A 7 mm spindle turns the side brush of a floor robot. It has a bearing in the case's floor and needs a second one near its top, where a belt pulls on it. This part provides that bearing.

Heights are from the floor; the spindle's axis is the origin.

1. The case has a round boss, 12.6 in diameter, with its top at z = 14.85. The case's floor is at z = 13.
2. Two bosses for 2.2 mm tapping screws end at z = 17, at y = ±13.
3. The spindle has a 12 mm collar from z = 15 to 16.85 and must not rise by more than 0.3 mm.
4. The pulley's hub begins at z = 51.5. The belt runs at z = 54.6 and pulls sideways with about 1.5 N.
5. 147 rpm, dry. The spindle is acetal.
6. The spindle is already in place when this part is fitted.

Needed: 200,000 a year.

The bearing should be as close to the belt as it can. The tower therefore ends at z = 51, 0.5 mm under the pulley, and its top 3 mm is bored to 7.2 mm. Below that the bore opens to 8.8 mm with draft, so only the bearing touches the spindle and a single core forms it all.

Alignment comes from a skirt that slips over the case's boss with 0.2 mm of play on the radius. The screws then clamp the part there. They pass through a 2 mm flange whose underside, at z = 17, lies 0.15 mm over the spindle's collar and keeps it from rising.

ABS is stiff enough. The belt loads the bearing with about 1.7 N, 30.5 mm above the flange: 52 N mm on a tube of 12.6 outside and 8.8 inside, or 0.35 MPa. It can also serve as the dry bearing, because the spindle is acetal and the duty is light: 1.7 N on 7 x 3 mm is 0.08 MPa, at 0.05 m/s. The wall stays between 1.6 and 2.0 mm all the way up, so it cools evenly in the mould.

The model, in build123d:

```python
"""Brush tower."""

from math import copysign, radians, tan
from build123d import *

WALL = 3
INNER_WALL = 2
DRAFT, RIB_DRAFT = 1, 0.6
RUN = 0.2
SLIP = 0.2
LEAD_IN = 0.3
SCREW_HOLE = 2.5
BASE_Z = 10
FLOOR_Z = BASE_Z + WALL
COVER_Z = 50.5
COVER_T = 1.8
SPINDLE_D = 7
COLLAR_D = 12
TOWER_Z = 17
TOWER_SCREWS = [(0, 13), (0, -13)]
PULLEY_Z = COVER_Z + COVER_T + RUN


def stadium(length, width, turn=0):
    with BuildSketch() as outline:
        SlotOverall(length, width, rotation=turn)
    return outline.sketch


def section(points, plane=Plane.XZ):
    with BuildSketch(plane) as outline:
        with BuildLine():
            Polyline(*points, close=True)
        make_face()
    return outline.sketch


def drafted(outline, z0, z1, angle=RIB_DRAFT):
    """The outline at height z0, drawn to z1 and narrowing on its way."""
    with BuildPart() as body:
        extrude(Pos(0, 0, z0) * outline, z1 - z0, dir=(0, 0, 1))
        if angle:
            sides = [f for f in body.faces() if abs(f.normal_at().Z) < 0.5]
            draft(sides, Plane((0, 0, z0), z_dir=(0, 0, z1 - z0)), angle)
    return body.part


def pad(outline, z0, z1, angle=RIB_DRAFT):
    add(drafted(outline, z0, z1, angle))


def turned(points, mode=Mode.ADD):
    """A profile of radii and heights, revolved about z."""
    add(revolve(section(points), Axis.Z, mode=Mode.PRIVATE), mode=mode)


def bore(d, z0, z1, angle=0, lead=0):
    """A cored hole from its mouth at z0, with a lead-in."""
    mouth = [(d / 2 + lead, z0), (d / 2, z0 + copysign(lead, z1 - z0))] if lead else [(d / 2, z0)]
    turned([(0, z0), *mouth, (d / 2 - abs(z1 - z0) * tan(radians(angle)), z1), (0, z1)], Mode.SUBTRACT)


SPINDLE_TOP = PULLEY_Z - 1

top, flange, skirt, r = SPINDLE_TOP - 0.5, TOWER_Z + INNER_WALL, COLLAR_D / 2 + 0.3 + SLIP, (SPINDLE_D + RUN) / 2
with BuildPart() as tower:
    pad(stadium(2 * TOWER_SCREWS[0][1] + 7, 8, 90), TOWER_Z, flange, 0)
    turned([(skirt + LEAD_IN, FLOOR_Z + 1), (skirt + 1.6, FLOOR_Z + 1), (skirt + 1.7, TOWER_Z), (skirt + 1.7, flange), (r + 2.7, flange), (r + 1.9, top), (0, top), (0, TOWER_Z), (skirt, TOWER_Z), (skirt, FLOOR_Z + 1 + LEAD_IN)])
    bore(2 * r + 1.6, TOWER_Z, top - 3, DRAFT)
    bore(2 * r, top - 3, top, lead=0.2)
    with Locations(*TOWER_SCREWS):
        bore(SCREW_HOLE, TOWER_Z, flange)

result = tower.part
```
